- Leads a cable harness up through the greased gear room of a robot's turning base, and keeps the grease away from it.
- Datum: a downward-facing seat under the base's deck, 84 across and 2 deep; distances count upward from it. Four M5 threads on a 68 circle, first at 45 degrees.
- Deck: 50 H7 bore up to 14.4, opened to 53.2 over the first 2.8 for an O-ring.
- Hollow drive shaft round the tube: 56 bore, up to 1,210 rpm, must not touch.
- Lip seal for a 50 shaft at 119 to 127; it turns round the tube at up to 33 rpm.
- Above the seal, a 53 bore turns with it; the tube must end inside, below 146.
- Harness: 40 across, twisted 180 degrees either way.
- Fitted from below, through O-ring and seal. 400 a year.

The seal sets the outside at 50 and the harness the inside at 42, which leaves a wall of 4. The seal runs on the tube, so it is C45 with an induction-hardened track and a ground outside. At 49.96 it slips into the deck's bore and clears the drive shaft by 3 all round.

It is turned from thick tube in one piece with its flange, 83.8 across and 5 thick, which takes the four M5 screws. The top end lies 140 above the seat, 13 beyond the seal, so any grease that creeps past still has a rim to climb.

The tube is pushed up blind through O-ring and lip. Its last 6 mm therefore taper to 46.4, narrower than either. At the bottom the bore opens from 42 to 49 over 6 mm, so that the twisting cables don't bear on a sharp edge.

The model, in FreeCAD:

```python
"""Swing tube. z = 0 is the underside of its flange; the seat that the brief counts from is at z = 5."""

import math
import FreeCAD as App
import Part
from FreeCAD import Vector

LEAD = 0.5  # lead-in chamfer of seats and spigots
PLAY = 0.04  # taken off a spigot that slips into an H7 seat
CLEARANCE = {3: 3.4, 4: 4.5, 5: 5.5, 6: 6.6, 8: 9, 10: 11, 12: 13.5, 16: 18}  # ISO 273


def ring(pcd, count, start=0):
    return tuple((pcd / 2 * math.cos(a := math.radians(start + 360 * k / count)), pcd / 2 * math.sin(a)) for k in range(count))


def lathe(profile):
    """Revolves a profile of (radius, height) about the Z axis."""
    points = [Vector(r, 0, z) for r, z in profile]
    section = Part.Face(Part.makePolygon(points + points[:1]))
    return section.revolve(Vector(0, 0, 0), Vector(0, 0, 1), 360)


HARNESS_BORE = 42
SWING_TUBE_D = 50
BASE_TUBE_SEAT_D = 84
TUBE_SPOTS = ring(68, 4, 45)

flange_r = (BASE_TUBE_SEAT_D - 0.2) / 2
spigot_r = (SWING_TUBE_D - PLAY) / 2
tip_r = 46.4 / 2
mouth_r = 49 / 2
bore_r = HARNESS_BORE / 2

outer = [
    (flange_r - LEAD, 0),
    (flange_r, LEAD),
    (flange_r, 5 - LEAD),
    (flange_r - LEAD, 5),
    (spigot_r, 5),
    (spigot_r, 139),
    (tip_r, 145 - LEAD),
    (tip_r - LEAD, 145),
]
inner = [
    (mouth_r + LEAD, 0),
    (mouth_r, LEAD),
    (bore_r, 6),
    (bore_r, 145 - LEAD),
    (bore_r + LEAD, 145),
]

tube = lathe(outer + inner[::-1])
holes = [Part.makeCylinder(CLEARANCE[5] / 2, 5, Vector(x, y, 0)) for x, y in TUBE_SPOTS]

result = tube.cut(holes)
Part.show(result)
```
